When the owner opens this pet ball to charge it, the inner core must not fall out of the lower half; this part holds it there, against up to 30 N. Measured upward from the end face of the core's nylon journal, it sits in a blind hole 3.98 mm wide and 7.35 deep, its mouth countersunk at 90° to 4.6 mm across; the journal, 7 mm across, takes up the first 3.45 mm, runs in a bush and must not swell, and above it is a thicker hub. The bush's lower face is at 0.45 mm, with a bore of 7.24; below the journal there is a pocket of 4.4 mm radius, 1.5 mm deep on the axis, with a floor curved to 23 mm radius, and the core floats 0.3 mm up and down. The air is damp, and 200,000 are needed a year.

A head on a plain shank, 200,000 times a year, is a cold-heading job: one blow from C10C wire, then nickel plating against the damp.

The shank is 4 mm, 0.02 over the hole, and 7 mm long, which leaves 0.35 at the bottom. So light a press won't hold by itself, so the end gets a rolled straight knurl, drawn plain here. It starts 4.2 mm up, past the journal, and bites only in the hub.

The head is 8.2 mm across. It overlaps the bush's bore by 0.48 mm a side, less the 0.2 mm edge rounding, and clears the pocket's wall by 0.3. It is 0.9 mm thick on the axis, and its crown follows the curved floor, so 0.3 mm remains there when the core is at its lowest.

CAD program (CadQuery, mm):

```python
"""Pivot pin. Pressed into the journal up to its head, it stiffens the journal and keeps the bush on it."""

from math import sqrt
import cadquery as cq

END_FLOAT = 0.3  # each way from the ball's centre; about half of it goes as the nylon core swells and warms
PIVOT_Z = -18.4
PIVOT_BUSH_H = 2.7
PIN_D, PIN_SHANK_L, PIN_HEAD_D, PIN_HEAD_T = 4, 7, 8.2, 0.9  # its head lies under the bush and keeps the core in the opened half
PIN_EDGE = 0.2
PIN_FLOAT = END_FLOAT + 0.15  # in the shut ball the upper bush takes the thrust first
PIN_Z = PIVOT_Z - PIVOT_BUSH_H - PIN_FLOAT


def leg(radius, other):
    """The second coordinate of a point on a circle about the ball's centre."""
    return sqrt(radius**2 - other**2)


def pin_section():
    """Half the pivot pin's section; the head's bearing face lies on y = 0, and its crown follows the ball."""
    r, head_r, crown_r = PIN_D / 2, PIN_HEAD_D / 2, PIN_HEAD_T - PIN_Z
    start, middle, end = (0, -PIN_HEAD_T), *((x, -leg(crown_r, x) - PIN_Z) for x in (head_r / 2, head_r))
    return (
        cq.Sketch()
        .segment(end, (head_r, 0))
        .segment((head_r, 0), (r, 0))
        .segment((r, 0), (r, PIN_SHANK_L))
        .segment((r, PIN_SHANK_L), (0, PIN_SHANK_L))
        .segment((0, PIN_SHANK_L), start)
        .arc(start, middle, end)
        .assemble()
        .vertices("not <X")
        .fillet(PIN_EDGE)
        .reset()
    )


# The shank's end has a rolled straight knurl, which is drawn plain
pin = cq.Workplane("XZ").placeSketch(pin_section()).revolve(360, (0, 0, 0), (0, 1, 0))

result = pin
```
